Six of these per machine, 240 a year, carry a cable trough along the back of a box beam.

Take the beam's vertical wall as zero outward, and the trough's underside as zero height.

- The wall is 10 mm steel with large openings. At each bracket there is a solid strip about 210 mm wide between two of them.
- The trough is a folded steel channel. It lies from 10 to 300 mm outward.
- Trough, chain and cables put up to 0.59 kN on one bracket, at about 155 mm from the wall.

The machine stands indoors.

A flat gusset is enough. It stands on edge, welded to the wall and to the trough, and needs no bend and no screws.

I cut it by laser from 10 mm S355, the same thickness as the wall. On edge it takes only 10 mm of the 210 mm solid strip.

The top is 290 mm long and carries the trough to within 10 mm of its outer edge. The root is 120 mm high. The lower edge slopes up to a 25 mm tip, with a short 25 mm flat at the root.

The load gives 0.59 kN × 155 mm = 91 N m at the wall, or 3.8 N/mm² in the 120 × 10 mm root. Strength doesn't decide here; the depth gives a long weld.

The part in FreeCAD (millimetres):

```python
"""Trough bracket."""

import FreeCAD as App
import Part
from FreeCAD import Vector

BEAM_THICK = 10
out, down, toe = 290, 120, 25

points = [(0, 0), (0, -down), (toe, -down), (out, -toe), (out, 0), (0, 0)]
profile = Part.Face(Part.makePolygon([Vector(x, y, 0) for x, y in points]))
bracket = profile.extrude(Vector(0, 0, BEAM_THICK))

result = bracket
Part.show(result)
```
